Needed: 480,000 a year, 24 to a motor, to insulate the winding from the stator iron.

The stator core is 50 mm long. Measured from the motor's axis, each slot runs from radius 27.8 to 38.4 mm. It is 3.9 mm wide at the inner end, its straight sides open at 15° to each other, and its bottom is round with a 2.93 mm radius. A 2 mm mouth opens to the bore.

- Keep 250 enamelled wires off the iron on a 460 V supply, also where they bend round the core's ends.
- Leave the mouth free, as the coils are drawn in through it.
- Take as little of the 51 mm² slot as practical.
- A separate wedge goes in with the coils, closes the mouth and lies inside the liner's edges.
- Varnish will bond everything; the winding should stay below 130 °C.

Film is the thinnest way to put a continuous barrier between wire and iron. I use 0.2 mm polyester, cut on a steel-rule die and folded hot over a form, so that it keeps its shape while the coils are drawn in.

The liner is a U that follows the slot's sides and round bottom and stays open at the mouth. Its edges end at radius 27.8 mm, at the back of the tooth lips, so the sides are covered over their full depth. About 24 mm of developed width at 0.2 mm takes 4.9 mm², a tenth of the slot.

It is 55 mm long. The extra 2.5 mm at each end forms a cuff that keeps the wires off the core's sharp edges where they turn.

Polyester is good for about 130 °C, which matches the winding's limit and leaves nothing spare.

The part in OpenSCAD (millimetres):

```openscad
// Slot liner.

$fn = 96;

STACK_L = 50;
SLOTS = 24;
TOOTH_W = 3.4;
SLOT_IN_R = 27.8;
SLOT_OUT_R = 38.4;
SLOT_HALF = 180 / SLOTS;
SLOT_ROUND = (SLOT_OUT_R * sin(SLOT_HALF) - TOOTH_W / 2) / (1 + sin(SLOT_HALF));
LINER_T = 0.2;
CUFF = 2.5;

// The room on +x between two parallel-sided teeth, less inset: square at radius start, and round about radius centre.
module slot_outline(inset, start, centre = SLOT_OUT_R - SLOT_ROUND) {
    r = centre * sin(SLOT_HALF) - TOOTH_W / 2 - inset;
    mouth = start * tan(SLOT_HALF) - (TOOTH_W / 2 + inset) / cos(SLOT_HALF);
    sweep = 90 + SLOT_HALF;
    steps = $fn;
    polygon(concat(
        [[start, mouth], [start, -mouth]],
        [for (i = [0 : steps])
            let (a = sweep * (2 * i / steps - 1))
            [centre + r * cos(a), r * sin(a)]]
    ));
}

module liner() {
    linear_extrude(height = STACK_L + 2 * CUFF, center = true)
        difference() {
            slot_outline(0, SLOT_IN_R);
            slot_outline(LINER_T, SLOT_IN_R - 1);
        }
}

liner();
```
